- End housing of a robot arm; tools bolt to its lower face, z = 0, to ISO 9409-1-50-4-M6.
- Top at z = 35: a plate with a 60.9 mm spigot, 2 mm deep, eight M3 threads on a 67 mm circle from 22.5°, and a 3 mm dowel on it at 45°.
- A light ring, 75 mm bore and 78 mm outside, fills z = 31 to 35. A 3 mm lamp strip sits inside it on a 72.4 mm seat; its lead enters at 225°.
- Inside: a 57 mm circuit board, with a flat 25.5 mm from the axis at 90°, on three 17 mm pillars, M3, 24 mm out at 27°, 160° and 245°.
- At z = 20.5: M12 × 1 buttons at 0° and 270°, and an M16 × 1.5 socket at 90°. All reach 18 mm behind their seats. The plug stands 24 mm over the socket's seat and must stay within 60 mm of the axis.
- 5 kg, up to 190 mm below the face.
- IP54; 1,500 a year.

The standard face and the seats for lamps and spigot are all round, so the piece is turned from 6061-T6. The pocket, ports and holes are milled, and it is anodised.

The plug sets the socket's depth. With the seat sunk to 33 mm from the axis, the plug ends at 57 mm. A round pocket would leave too little thread there, so the 60 mm pocket has a flat at 26.5 mm, which gives the socket 6.5 mm of wall.

The floor is 6 mm thick over the 31.5 mm recess. The M6 threads are blind: 8.5 mm of thread and 2 mm of run-out stop 1.5 mm below the pocket, so nothing leaks in through them. The load bends the face by only 5 × 9.81 × 0.19 = 9 N m.

Eight M3 × 30 screws go up through the wall between the ports. Their counterbores, 11 mm deep, bite 1 mm into the 63 mm rim at eight places; tools centre on what remains or on the recess. The screws' holes lead from these open counterbores to the top joint, inside the light ring, and bare heads don't keep out the splashes of IP54. So each screw goes in with a ring of neutral-cure silicone sealant under its head and is tightened while that is wet. The sealant is renewed whenever the flange has been off.

The model, in FreeCAD:

```python
"""Tool flange. Here z = 0 is the seam of the arm's last joint, 46 mm above the tool face, which lies at z = -46."""

import math
import FreeCAD as App
import Part
from FreeCAD import Vector

TOOL_REACH = 100  # J5 axis to the tool face
LEAD = 0.5  # lead-in chamfer
PITCH = {2: 0.4, 2.5: 0.45, 3: 0.5, 4: 0.7, 5: 0.8, 6: 1, 8: 1.25, 10: 1.5, 12: 1, 16: 1.5, 20: 1.5}  # fine from M12 on
CLEAR = {2: 2.4, 2.5: 2.9, 3: 3.4, 4: 4.5, 5: 5.5, 6: 6.6, 8: 9, 10: 11}


class Holes:
    """Like holes in one face. kind: drill, tap or ream. head and sink: a counterbore; head alone: a countersink."""

    def __init__(self, spots, d, depth, kind="drill", head=0, sink=0):
        self.spots = spots
        self.d = d
        self.depth = depth
        self.kind = kind
        self.head = head
        self.sink = sink


def polar(r, angle):
    return r * math.cos(math.radians(angle)), r * math.sin(math.radians(angle))


def circle_of(d, count):
    """Evenly spaced points on a circle; they straddle the x axis."""
    return [polar(d / 2, 180 / count + 360 * k / count) for k in range(count)]


SEAM = 54
TOOL_FACE = SEAM - TOOL_REACH
TOOL_BASE_T, LIGHT_H, LIGHT_BORE = 11, 4, 75
TOOL_D = 78
TOOL_ROOM = 61
TOOL_FLOOR = -34
TOOL_SPIGOT = 2
ISO_RIM, ISO_RIM_H, ISO_RECESS, ISO_RECESS_H = 63, 7, 31.5, 6  # ISO 9409-1-50-4-M6
ISO_TAPS = Holes(circle_of(50, 4), 6, 8.5, "tap")
ISO_DOWEL = Holes([polar(25, 90)], 6, 6, "ream")
TOOL_CIRCLE = 67
TOOL_SCREWS = 8
TOOL_SCREW_SEAT = -35
TOOL_DOWEL = Holes([polar(TOOL_CIRCLE / 2, 45)], 3, 4, "ream")
LAMP_SEAT = 72.4
LAMP_STRIP = 3
LAMP_LEAD = 225
LAMP_SLOT = 6
LAMP_FLOOR, LAMP_SLOT_R = -TOOL_BASE_T - LAMP_STRIP - 0.3, (LAMP_SEAT - LAMP_SLOT) / 2 + 0.4
PORT_Z, PORT_SEAT, BUTTON_ANGLES, TOOL_SOCKET_ANGLE = -25.5, 37, (270, 0), 90
TOOL_SOCKET_SEAT, TOOL_FLAT, TOOL_POCKET, TOOL_POCKET_R = 33, 26.5, 60, 6.5  # the socket is sunk, so the wall behind it is left thick and flat
BUTTON_HOLE = Holes([(0, 0)], 12, 14, "tap", 15, TOOL_D / 2 - PORT_SEAT)
SOCKET_HOLE = Holes([(0, 0)], 16, 17, "tap", 19, TOOL_D / 2 - TOOL_SOCKET_SEAT)
PORTS = {**{angle: BUTTON_HOLE for angle in BUTTON_ANGLES}, TOOL_SOCKET_ANGLE: SOCKET_HOLE}
TOOL_SHELF = -TOOL_BASE_T - TOOL_SPIGOT - 1
TOOL_BOARD_TAPS = Holes([polar(24, a) for a in (27, 160, 245)], 3, 6.5, "tap")


def above(z):
    return App.Placement(Vector(0, 0, z), App.Rotation())


def below(z):
    return App.Placement(Vector(0, 0, z), App.Rotation(Vector(1, 0, 0), 180))


def radial(r, z, angle):
    return App.Placement(Vector(*polar(r, angle), z), App.Rotation(Vector(0, 0, 1), Vector(*polar(1, angle), 0)))


def broken(profile):
    """The corners (r, z) of a half section; one with a third number is chamfered by it."""
    points = []
    for k, (r, z, *edge) in enumerate(profile):
        for other in (profile[k - 1], profile[(k + 1) % len(profile)]) if edge else ():
            part = edge[0] / math.dist((r, z), other[:2])
            points.append((r + (other[0] - r) * part, z + (other[1] - z) * part))
        if not edge:
            points.append((r, z))
    return points


def turn(profile):
    """Revolves a half section about z."""
    points = [Vector(r, 0, z) for r, z in broken(profile)]
    half = Part.Face(Part.makePolygon(points + points[:1]))
    return half.revolve(Vector(0, 0, 0), Vector(0, 0, 1), 360)


def drill(part, face, *sets):
    """Cuts holes into the part from one face."""
    into = face.Rotation.multVec(Vector(0, 0, -1))
    for h in sets:
        for x, y in h.spots:
            spot = face.multVec(Vector(x, y, 0))
            part = part.cut(Part.makeCylinder(h.d / 2, h.depth, spot, into))
            if h.kind == "tap":
                part = part.cut(Part.makeCylinder((h.d - PITCH[h.d]) / 2, h.depth + 2 * PITCH[h.d], spot, into))
            mouth = h.head or (h.d + 0.6) * (h.kind == "ream")
            if h.sink:
                part = part.cut(Part.makeCylinder(h.head / 2, h.sink, spot, into))
            elif mouth:
                part = part.cut(Part.makeCone(mouth / 2, h.d / 4, mouth / 2 - h.d / 4, spot, into))
    return part


def make_slot(floor, height, width, angle, r0, r1):
    """A round-ended slot, to be cut; it runs at an angle between two radii."""
    w = width / 2
    a, b = Vector(r0, -w, floor), Vector(r1, -w, floor)
    c, d = Vector(r1, w, floor), Vector(r0, w, floor)
    outline = Part.Wire([
        Part.LineSegment(a, b).toShape(),
        Part.Arc(b, Vector(r1 + w, 0, floor), c).toShape(),
        Part.LineSegment(c, d).toShape(),
        Part.Arc(d, Vector(r0 - w, 0, floor), a).toShape(),
    ])
    slot = Part.Face(outline).extrude(Vector(0, 0, height))
    return slot.rotated(Vector(0, 0, 0), Vector(0, 0, 1), angle)


TOOL_FLANGE = [(0, TOOL_FACE + ISO_RECESS_H), (ISO_RECESS / 2, TOOL_FACE + ISO_RECESS_H), (ISO_RECESS / 2, TOOL_FACE, LEAD), (ISO_RIM / 2, TOOL_FACE, LEAD),
               (ISO_RIM / 2, TOOL_FACE + ISO_RIM_H), (TOOL_D / 2, TOOL_FACE + ISO_RIM_H, 0.8), (TOOL_D / 2, -TOOL_BASE_T - LIGHT_H),
               (LIGHT_BORE / 2 - 0.1, -TOOL_BASE_T - LIGHT_H), (LIGHT_BORE / 2 - 0.1, LAMP_FLOOR), (LAMP_SEAT / 2, LAMP_FLOOR),
               (LAMP_SEAT / 2, -TOOL_BASE_T), (TOOL_ROOM / 2, -TOOL_BASE_T, LEAD), (TOOL_ROOM / 2, TOOL_SHELF), (TOOL_FLAT - 0.5, TOOL_SHELF),
               (TOOL_FLAT - 0.5, TOOL_FLOOR), (0, TOOL_FLOOR)]
TOOL_SCREW_HOLES = Holes(circle_of(TOOL_CIRCLE, TOOL_SCREWS), CLEAR[3], -TOOL_BASE_T - TOOL_FACE, head=6, sink=TOOL_SCREW_SEAT - TOOL_FACE)  # silicone under the heads seals them
LAMP_WAY = (LAMP_LEAD, TOOL_ROOM / 2 - LAMP_SLOT, LAMP_SLOT_R)

flange = turn(TOOL_FLANGE)

room_h = TOOL_SHELF - TOOL_FLOOR
room = Part.makeCylinder(TOOL_POCKET / 2, room_h, Vector(0, 0, TOOL_FLOOR))
room = room.cut(Part.makeBox(TOOL_D, TOOL_D, room_h, Vector(-TOOL_D / 2, TOOL_FLAT, TOOL_FLOOR)))
corners = [e for e in room.Edges if e.BoundBox.ZLength > room_h / 2 and abs(e.CenterOfMass.y - TOOL_FLAT) < 0.01]
room = room.makeFillet(TOOL_POCKET_R, corners)
flange = flange.cut(room)

flange = flange.cut(make_slot(-TOOL_BASE_T - LAMP_SLOT, LAMP_SLOT, LAMP_SLOT, *LAMP_WAY))
flange = drill(flange, below(TOOL_FACE), ISO_TAPS, ISO_DOWEL, TOOL_SCREW_HOLES)
flange = drill(flange, above(-TOOL_BASE_T), TOOL_DOWEL)
flange = drill(flange, above(TOOL_FLOOR), TOOL_BOARD_TAPS)
for angle, hole in PORTS.items():
    flange = drill(flange, radial(TOOL_D / 2, PORT_Z, angle), hole)

result = flange.removeSplitter()
Part.show(result)
```
